Design the lower half of a small box worn on the back of a therapy glove's wrist. In it, a flat hose parts into five air tubes.

Datum: the centre of the split plane, X toward the fingers.
- The lid's rim is eight-sided, 38 mm along X and 60 mm across, with bowed sides and corner bevels of about 5 mm.
- The hose enters at −X: five 4.5 mm soft PVC tubes side by side, 22.5 mm wide, centred on the split.
- The tubes leave at +X, 6.4 mm apart.
- The lid has two round bosses at Y = ±22, 4.4 mm across at the tip, reaching 1.6 mm below the split. Each takes a 2.2 × 6.5 mm thread-forming screw from below.
- A flat hook pad, 22 × 34 mm, goes underneath.

A tug on the hose must not reach the tubes' far ends. Yearly need: 20,000.

The tug decides the inside. Two ribs, 13 and 9.5 mm behind the centre, rise to 2.3 mm from the split, so the 4.5 mm hose lies on them with 0.05 mm for solvent. ABS bonds to PVC this way, and it moulds well in a thin drafted shell.

The half is 6.5 mm deep with 1.6 mm walls. Its front notches and rear slot are sized for 4.2 mm between the halves, so closing the box nips each 4.5 mm tube by 0.3 mm.

At each screw a post stops 0.6 mm short of the split. A pocket in it, 4.85 mm wide at its mouth and 4.6 mm at its floor, 1.6 mm below the split, centres the lid's boss. Below it, 1.6 mm of plastic carries the screw head, sunk in a well from the outside. That leaves 6.5 − 1.6 = 4.9 mm of screw in the boss, and the underside stays flat for the hook pad. Pins in the cavity form the wells, so no slide is needed.

The part in FreeCAD (millimetres):

```python
"""Wrist box base, drawn upside down: the split is at z = 0 and the underside at z = 6.5."""

import math
import FreeCAD as App
import Part
from FreeCAD import Vector

LINE_D = 4.5
BOX_PLAN = (17.3, 28.8, 4.8, 5.1, 1.7, 1)  # corners in x and y, bevel legs, bow of the x and y sides
BOX_HALF = 6.5
BOX_WALL = 1.6
BOX_SCREW_Y = 22
FAN_PITCH = 6.4
TUBE_GRIP, BOND_PLAY = 0.3, 0.1
BED_RIBS = (-13, -9.5)  # the ribbon is bonded on these
DRAFT = math.tan(math.radians(1))
SMALL_CLEAR_D = 2.4


def rectangle(length, width, z):
    """A rectangular wire centred on the Z axis."""
    x, y = length / 2, width / 2
    return Part.makePolygon([Vector(-x, -y, z), Vector(x, -y, z), Vector(x, y, z), Vector(-x, y, z), Vector(-x, -y, z)])


def rib(length, height, thick):
    """A drafted rib along X, standing on z = 0."""
    grow = 1.2 * height * DRAFT
    return Part.makeLoft([rectangle(length + grow, thick + grow, 0), rectangle(length, thick, height)], True, True)


def rounding(a, h, bow, leg_x, leg_y, radius):
    """Start, middle and end of the arc that rounds the corner (a, h) between a bowed side and its bevel."""
    side_radius = (h * h + bow * bow) / (2 * bow)
    side_center = Vector(a + bow - side_radius, 0, 0)
    along = Vector(-leg_x, leg_y, 0).normalize()
    outward = Vector(leg_y, leg_x, 0).normalize()
    start = Vector(a, h, 0) - outward * radius
    w = start - side_center
    wd = w.dot(along)
    t = -wd - math.sqrt(wd * wd - w.dot(w) + (side_radius - radius) ** 2)
    center = start + along * t
    side_normal = (center - side_center).normalize()
    middle = (side_normal + outward).normalize()
    return [center + n * radius for n in (side_normal, middle, outward)]


def octagon(plan, inset, z, corner):
    """Four bowed sides and four bevels, drawn in by inset."""
    a, b, leg_x, leg_y, bow_x, bow_y = plan
    a, b, leg_x, leg_y = a - inset, b - inset, leg_x - 0.5 * inset, leg_y - 0.6 * inset
    radius = max(corner - inset, 0.8)
    quarter = [(p.x, p.y) for p in rounding(a, b - leg_y, bow_x, leg_x, leg_y, radius)]
    quarter += [(p.y, p.x) for p in reversed(rounding(b, a - leg_x, bow_y, leg_y, leg_x, radius))]
    half = quarter + [(-x, y) for x, y in reversed(quarter)]
    edges = []
    for s in (1, -1):
        p = [Vector(s * x, s * y, z) for x, y in half]
        edges += [Part.Arc(Vector(p[0].x, -p[0].y, z), Vector(s * (a + bow_x), 0, z), p[0]),
                  Part.Arc(p[0], p[1], p[2]),
                  Part.LineSegment(p[2], p[3]),
                  Part.Arc(p[3], p[4], p[5]),
                  Part.Arc(p[5], Vector(0, s * (b + bow_y), z), p[6]),
                  Part.Arc(p[6], p[7], p[8]),
                  Part.LineSegment(p[8], p[9]),
                  Part.Arc(p[9], p[10], p[11])]
    return Part.Wire([e.toShape() for e in edges])


def octagons(plan, rows, corner):
    """A solid through octagons (z, inset)."""
    return Part.makeLoft([octagon(plan, inset, z, corner) for z, inset in rows], True, True)


def lanes(pitch):
    """The five lines' places side by side."""
    return [(2 - k) * pitch for k in range(5)]


def box_notches():
    """Five notches in front and one slot behind, which grip the lines."""
    r = (LINE_D - TUBE_GRIP) / 2
    length = BOX_PLAN[0] + 3
    notches = [Part.makeCylinder(r, length, Vector(length, y, 0), Vector(-1, 0, 0)) for y in lanes(FAN_PITCH)]
    c = 5 * LINE_D / 2 - r
    x = -length
    slot = Part.Wire([e.toShape() for e in (
        Part.LineSegment(Vector(x, -c, -r), Vector(x, c, -r)),
        Part.Arc(Vector(x, c, -r), Vector(x, c + r, 0), Vector(x, c, r)),
        Part.LineSegment(Vector(x, c, r), Vector(x, -c, r)),
        Part.Arc(Vector(x, -c, r), Vector(x, -c - r, 0), Vector(x, -c, -r)))])
    notches.append(Part.Face(slot).extrude(Vector(length, 0, 0)))
    return notches


def box_half(bevel):
    """Base or lid of the wrist box, open toward -Z."""
    lean = BOX_HALF * DRAFT
    half = octagons(BOX_PLAN, [(0, 0), (BOX_HALF - bevel, lean), (BOX_HALF, lean + bevel)], 2.5)
    half = half.cut(octagons(BOX_PLAN, [(-1, BOX_WALL), (BOX_HALF - BOX_WALL, BOX_WALL + lean)], 2.5))
    for notch in box_notches():
        half = half.cut(notch)
    return half.removeSplitter()


BOX_SEAT = 3.2  # the screw heads' depth under the split
BOX_SCREWS = [(0, -BOX_SCREW_Y), (0, BOX_SCREW_Y)]

base = box_half(0.8)
for x in BED_RIBS:
    bed_rib = rib(6 * LINE_D, BOX_HALF - BOX_WALL - (LINE_D + BOND_PLAY) / 2, 1.2)
    bed_rib.Placement = App.Placement(Vector(x, 0, BOX_HALF - BOX_WALL),
                                      App.Rotation(Vector(1, 0, 0), 180) * App.Rotation(Vector(0, 0, 1), 90))
    base = base.fuse(bed_rib)
base = base.removeSplitter()
for x, y in BOX_SCREWS:
    base = base.fuse(Part.makeCone(3.5, 3.6, BOX_HALF - 1 - 0.6, Vector(x, y, 0.6))).removeSplitter()
    base = base.cut(Part.makeCone(2.5, 2.3, BOX_SEAT - BOX_WALL, Vector(x, y, 0)))  # locates the lid's boss
    base = base.cut(Part.makeCylinder(SMALL_CLEAR_D / 2, BOX_HALF, Vector(x, y, 0)))
    base = base.cut(Part.makeCone(2.3, 2.4, BOX_HALF - BOX_SEAT, Vector(x, y, BOX_SEAT)))

result = base.removeSplitter()
Part.show(result)
```
